Design the block that holds the upper end of an upright ball screw and takes all its thrust, 1500 N at peak, up or down.

Datum: the screw's axis and the lower face of its bearings. These are two 7001 bearings, 28 mm outside and 8 mm wide each, fitted from above. A 44 mm square retainer with a 24 mm bore holds them down by M4 screws on a 32 mm square.

The mounting plate's face is 25 mm behind the axis. It has an upright slot 70.1 mm wide and 2 mm deep, and M6 clearance holes at ±27 mm, 2.9 mm up.

A sliding channel passes in front, 80 mm wide, its floor 52 mm from the plate. At the end of travel a bracket 25 mm below the datum must meet two rubber buffers, 15 mm high with M4 studs, at ±22 mm. Ten a year.

The block must fit a moving channel, find its place on the plate and hold the bearings without play. It is milled from 6061: 70 mm wide, 50 mm deep and 25.8 mm high. Its back sits 2 mm into the slot, which aligns it. At the front it clears the channel by 4 mm.

The bearing seat is a 28 H7 bore, 15.8 mm deep. The pair is 16 mm at full width, so the outer rings stand 0.2 mm proud and the retainer clamps them. But each bearing may be 0.12 mm narrow, and a pair of 15.76 mm would lie 0.04 mm below the edge, loose. So measure each pair, and bring a narrow one back to 0.2 mm proud with a shim ring, 28 mm outside and 24 mm inside, between the upper outer ring and the retainer. Below, a 24 mm bore leaves a 2 mm shoulder under the ring. At 1500 N it sees 1500 / 163 mm² = 9 MPa.

The floor is 10 mm thick, which puts the 15 mm buffers exactly where the bracket must meet them.

Two M6 threads, 16 mm deep, pull the block to the plate. Thrust passes by friction, so I use class 12.9 screws at 14 N m: about 23 kN of clamping gives 2.8 kN at a friction of 0.12.

The model, in FreeCAD:

```python
"""Bearing housing. z = 0 is its underside, 10 mm below the bearings' lower face; the screw's axis is x = y = 0, and the mounting plate lies toward +y."""

import FreeCAD as App
import Part
from FreeCAD import Vector

UP = Vector(0, 0, 1)
DOWN = Vector(0, 0, -1)
FRONT = Vector(0, -1, 0)
M = {  # pitch and core, ISO 261
    4: (0.7, 3.3),
    6: (1, 5),
}
LEAD_IN = 0.5
Z_BUFFER_THREAD = 4
SCREW_Y = -25
FIXED_D = 28
BEARING_W = 8
MOUNT_W = 70
MOUNT_DEPTH = 48
MOUNT_SCREWS = 54
MOUNT_RECESS = 2
Z_BUFFER_X = 22
HOUSING_FLOOR, HOUSING_SEAT = 10, 2 * BEARING_W - 0.2  # the outer rings stand proud, so that the retainer nips them
HOUSING_H = HOUSING_FLOOR + HOUSING_SEAT
RETAINER_BORE = 24
RETAINER_SCREWS = 32


def pair(span):
    return [-span / 2, span / 2]


def grid(xs, ys, zs):
    return [Vector(x, y, z) for x in xs for y in ys for z in zs]


def drilled(d, depth, spots, way=DOWN):
    return [Part.makeCylinder(d / 2, depth, at, way) for at in spots]


def pilot_depth(size, depth):
    """How deep the drill goes before a blind hole is tapped."""
    pitch, core = M[size]
    return depth + 3 * pitch


def tapped(size, depth, spots, way=DOWN):
    pitch, core = M[size]
    threads = drilled(size, depth, spots, way)
    pilots = drilled(core, pilot_depth(size, depth), spots, way)
    return [thread.fuse(pilot) for thread, pilot in zip(threads, pilots)]


HOUSING_HOLES = {
    "apron": tapped(6, 16, grid(pair(MOUNT_SCREWS), [MOUNT_RECESS - SCREW_Y], [HOUSING_H / 2]), FRONT),
    "retainer": tapped(4, 12, grid(pair(RETAINER_SCREWS), pair(RETAINER_SCREWS), [HOUSING_H])),
    "screw": drilled(RETAINER_BORE, HOUSING_H, [Vector(0, 0, HOUSING_H)]),
    "buffer": tapped(Z_BUFFER_THREAD, 12, grid(pair(2 * Z_BUFFER_X), [0], [0]), UP),
}


def mount(high, holes):
    """Clamped to the mounting plate by two M6 of class 12.9 at 14 N m."""
    corner = Vector(-MOUNT_W / 2, -MOUNT_DEPTH - SCREW_Y, 0)
    part = Part.makeBox(MOUNT_W, MOUNT_DEPTH + MOUNT_RECESS, high, corner)
    for group in holes.values():
        for hole in group:
            part = part.cut(hole)
    return part


part = mount(HOUSING_H, HOUSING_HOLES)

# H7, for the pair of 7001
seat = Part.makeCylinder(FIXED_D / 2, HOUSING_SEAT - LEAD_IN, Vector(0, 0, HOUSING_FLOOR))
lead_in = Part.makeCone(FIXED_D / 2, FIXED_D / 2 + LEAD_IN, LEAD_IN, Vector(0, 0, HOUSING_H - LEAD_IN))
part = part.cut(seat.fuse(lead_in))

result = part.removeSplitter()
Part.show(result)
```
